Coarse focus on our microscope has to end where the slide is sharp, and each instrument needs its own setting. Please design the piece that a pin in the turning knob hub runs against.

It sits on a fixed sleeve, on a seat 24.5 mm in diameter. A fixed flange of 30 mm diameter backs it, and a keyed plate of the same diameter clamps it there with about 100 N. Slackened, it must swing freely by finger. Measured from the flange's clamping face, the 3 mm steel pin reaches 1.5 mm over the seat. It circles at 19 mm radius and hits with up to 25 N. The hub's face is 1.4 mm behind the clamping face.

The knob outside it has a radius of 27 mm, and the finger has to reach past that. Indoor use, 20,000 a year.

This is a flat ring with a lever: clamped by friction, struck by a pin, swung by a finger. Nothing in it needs depth, so it is stamped from 1.2 mm mild steel, tumbled to take off the burr, blackened, and washed free of oil.

The thickness keeps it within the pin's 1.5 mm reach, so the pin strikes the full edge. The ring has the 30 mm diameter of its clamping faces, and its 24.7 mm bore turns freely on the 24.5 mm seat.

The lever is 6 mm wide and reaches 33 mm from the axis, 6 mm past the knob, where a fingertip finds it. The pin strikes 4 mm outside the ring: 25 x 4 = 100 N mm on a section of 1.2 x 6²/6 = 7.2 mm³, or 14 MPa. Plain steel is ample. Radii of 1.5 mm blend lever and ring.

The grip is the weak spot. The pin turns the ring with 25 x 19 = 475 N mm. The clamp's 100 N acts on two faces at a mean radius of 13.7 mm, so it holds 2 x 100 x 13.7 = 2740 N mm times the friction, which must be at least 0.17. With the oil that usually follows blackening, friction is about 0.12: the stopper slips at 17 N and the focus setting is lost. Wiping is not enough, as the black layer soaks up oil: the stopper, and the two faces that clamp it, are washed in solvent and dried before assembly. Blackening without oil hardly keeps off rust, so the lever's end, where fingers touch it, gets a rub of wax once the ring is clamped. Dry metal gives 0.2 or more, which holds 29 N at the pin.

The part in FreeCAD (millimetres):

```python
"""Stopper."""

import math

import FreeCAD as App
import Part
from FreeCAD import Vector

CLUTCH_D = 30
STOPPER_T = 1.2
STOPPER_SEAT = 24.5
STOPPER_W = 6
STOPPER_REACH = 33


def levered(d, reach, width):
    """A disc with a lever along x."""
    r = 1.5
    # centre of the fillet between the disc and the lever's upper side
    y = width / 2 + r
    c = Vector(math.sqrt((d / 2 + r) ** 2 - y ** 2), y, 0)
    on_disc = c * (d / 2 / (d / 2 + r))
    on_lever = Vector(c.x, width / 2, 0)
    middle = c + (on_disc + on_lever - c * 2).normalize() * r
    end = Vector(reach - width / 2, width / 2, 0)

    def below(p):
        """The same point on the other side of the x axis."""
        return Vector(p.x, -p.y, 0)

    outline = [
        Part.Arc(on_disc, Vector(-d / 2, 0, 0), below(on_disc)),
        Part.Arc(below(on_disc), below(middle), below(on_lever)),
        Part.LineSegment(below(on_lever), below(end)),
        Part.Arc(below(end), Vector(reach, 0, 0), end),
        Part.LineSegment(end, on_lever),
        Part.Arc(on_lever, middle, on_disc),
    ]
    return Part.Face(Part.Wire([curve.toShape() for curve in outline]))


# Blackened, then washed in solvent and dried, as it slips in its clamp if oily;
# the lever's end is waxed once the ring is clamped
stopper = levered(CLUTCH_D, STOPPER_REACH, STOPPER_W).extrude(Vector(0, 0, STOPPER_T))
hole = Part.makeCylinder(STOPPER_SEAT / 2 + 0.1, STOPPER_T + 2, Vector(0, 0, -1))
stopper = stopper.cut(hole)

result = stopper
Part.show(result)
```
